This plate hangs a robot's leg from its hip. On one leg it carries 1.3 kN and up to 440 N m of tilt.

Zero is the face of the turning hub above, on the vertical axis; x sideways, y to the rear. The hub has a 24 pilot, 2.5 long, and six 6.6 holes on a 40 circle, two of them on the x axis, leading to M6 threads from 54 up. Two cables, 6 thick, come down through its 13 bore and must pass you. Round it lies a bearing's inner ring, 60 bore, which you must clamp. Outside a diameter of 73 the fixed housing ends at 0.

Below, at -23, two forks carry the leg: M6 threads at (±57.5, ±30), 6 mm reamed holes at (±44, ±30). Two side cheeks touch you at x = ±85, with M6 clearance holes at y = ±18, height -13.

In front, two cranks swing up about an axis at -82: radius 84, tips rounded 13. Ahead of y = -38, stay above -17. Twenty a year.

The tilt goes from the forks, 115 mm apart, into the hub: 440 / 0.115 = 3.8 kN at each side. Half of the 1.3 kN adds to the side that is pressed, which makes 4.5 kN. With 25 mm from screw to boss that bends the plate by 112 N m. A bar 76 wide and 20 thick has 76 × 20² / 6 = 5,067 mm³, so about 22 MPa. That is low, and it keeps the leg stiff. The hub's worst screw sees 4 × 440 / (6 × 0.040) = 7.3 kN, so I want hard metal under its head: 7075-T6, milled.

A boss of 65, 3 high, clamps the inner ring and holds the plate 3 mm below the fixed housing. Round the boss the bar widens to 92. That part is cut back 6 mm underneath, so the cranks can swing up.

Fork screws are sunk 7 from above, the hub's screws 7 from below. Four dowel holes line the forks up, and threads in the ends take the cheeks.

CAD program (FreeCAD, mm):

```python
"""Yoke plate. Its boss clamps the inner ring of the bearing round the hub above.
Drawn about the hip's centre: the hub's face, which is zero in the brief, is at z = 262."""

import FreeCAD as App
import Part
from FreeCAD import Vector
from math import cos, radians, sin, sqrt

YOKE_TOP = 1144
YOKE_T = 20
HIP_Z = 885
HIP_YAW_Z = 1201
OUT_CIRCLE = 40
OUT_PILOT = 24
DOWEL, DOWEL_PLAY = {4: 10, 6: 12}, 0.02    # pins ISO 2338 and their lengths; the holes are reamed
METRIC = {3: (0.5, 3.4, 6.5, 5.5, 2.5), 4: (0.7, 4.5, 7.5, 7, 3), 5: (0.8, 5.5, 9.5, 8.5, 4),
          6: (1, 6.6, 11, 10, 5), 8: (1.25, 9, 14, 13, 6), 10: (1.5, 11, 17, 16, 8)}
X, Y, Z = Vector(1, 0, 0), Vector(0, 1, 0), Vector(0, 0, 1)


def polar(r, angle):
    return r * cos(radians(angle)), r * sin(radians(angle))


def blend(r, x, y, d, z):
    """A bar of half sizes x and y united with a disc, with a fillet in each inside corner."""
    reach = d / 2 + r
    centre = Vector(sqrt(reach ** 2 - (y + r) ** 2), y + r, 0)
    inward = centre * (-1 / reach)
    on_bar, on_disc = centre - Y * r, centre + inward * r
    middle = centre + (inward - Y).normalize() * r

    def left(v):
        return Vector(-v.x, v.y, v.z)

    half = [
        Part.makeLine(Vector(x, -y, 0), Vector(x, y, 0)),
        Part.makeLine(Vector(x, y, 0), on_bar),
        Part.Arc(on_bar, middle, on_disc).toShape(),
        Part.Arc(on_disc, Vector(0, d / 2, 0), left(on_disc)).toShape(),
        Part.Arc(left(on_disc), left(middle), left(on_bar)).toShape(),
        Part.makeLine(left(on_bar), Vector(-x, y, 0)),
    ]
    face = Part.Face(Part.Wire(half + [e.rotated(Vector(0, 0, 0), Z, 180) for e in half]))
    return face.translated(Z * z)


def drill(places, *steps):
    """A hole from each place (mouth, direction), in steps (diameter, depth from the mouth)."""
    return [Part.makeCylinder(d / 2, depth, at, way) for at, way in places for d, depth in steps]


def tap(places, m, depth):
    """A thread at its major diameter; a blind one is drilled three pitches deeper."""
    pitch = METRIC[m][0]
    return drill(places, (m, depth), (m - pitch, depth + 3 * pitch))


def screw_hole(places, m, grip, sunk):
    """A clearance hole under each screw head, and a counterbore over it."""
    _, clear, bore, *_ = METRIC[m]
    return drill(places, (bore, sunk), (clear, sunk + grip))


def dowel_holes(places, d):
    """Reamed holes for one half of each dowel."""
    return drill(places, (d + DOWEL_PLAY, DOWEL[d] / 2 + 1))


def hub_seat(top, bottom, grip, sunk):
    """The bore for a hub's pilot, and the six sunk holes for the screws that go up through the hub."""
    lead = 0.5
    pilot = [Part.makeCylinder(OUT_PILOT / 2, top - bottom, Z * bottom),
             Part.makeCone(OUT_PILOT / 2, OUT_PILOT / 2 + lead, lead, Z * (top - lead))]
    screws = [(Vector(*polar(OUT_CIRCLE / 2, 60 * k), bottom), Z) for k in range(6)]
    return pilot + screw_hole(screws, 6, grip, sunk)


CAGE_FLOOR = (1147, 1171)
HIP_HUB = HIP_YAW_Z - CAGE_FLOOR[0]
HIP_SHOULDER = 65
YOKE_Z = (YOKE_TOP - YOKE_T - HIP_Z, YOKE_TOP - HIP_Z)
YOKE_Y = 38
CHEEK_X = (85, 107)
FORK_SCREWS, YOKE_END_SCREWS = [(57.5, y) for y in (-30, 30)], [(y, YOKE_Z[0] + YOKE_T / 2) for y in (-18, 18)]
YOKE_REBATE = 6                             # under the plate's round, where the cranks swing up
FORK_DOWELS = [(44, y) for y in (-30, 30)]  # dowels line up the two forks, and so the leg's bearings in them

output = HIP_YAW_Z - HIP_Z
top = output - HIP_HUB

bar = Part.makeBox(2 * CHEEK_X[0], 2 * YOKE_Y, YOKE_REBATE, Vector(-CHEEK_X[0], -YOKE_Y, YOKE_Z[0]))
plate = blend(8.5, CHEEK_X[0], YOKE_Y, 92, YOKE_Z[0] + YOKE_REBATE).extrude(Z * (YOKE_T - YOKE_REBATE))
shoulder = Part.makeCylinder(HIP_SHOULDER / 2, top - YOKE_Z[1], Z * YOKE_Z[1])
yoke = bar.fuse(plate).fuse(shoulder).removeSplitter()

holes = hub_seat(top, YOKE_Z[0], 70 - HIP_HUB, output - YOKE_Z[0] - 70)
holes += screw_hole([(Vector(s * x, y, YOKE_Z[1]), -Z) for x, y in FORK_SCREWS for s in (1, -1)], 6, YOKE_T - 7, 7)
holes += tap([(Vector(s * CHEEK_X[0], y, z), X * -s) for y, z in YOKE_END_SCREWS for s in (1, -1)], 6, 13)
holes += dowel_holes([(Vector(s * x, y, YOKE_Z[0]), Z) for x, y in FORK_DOWELS for s in (1, -1)], 6)

result = yoke.cut(holes).removeSplitter()
Part.show(result)
```
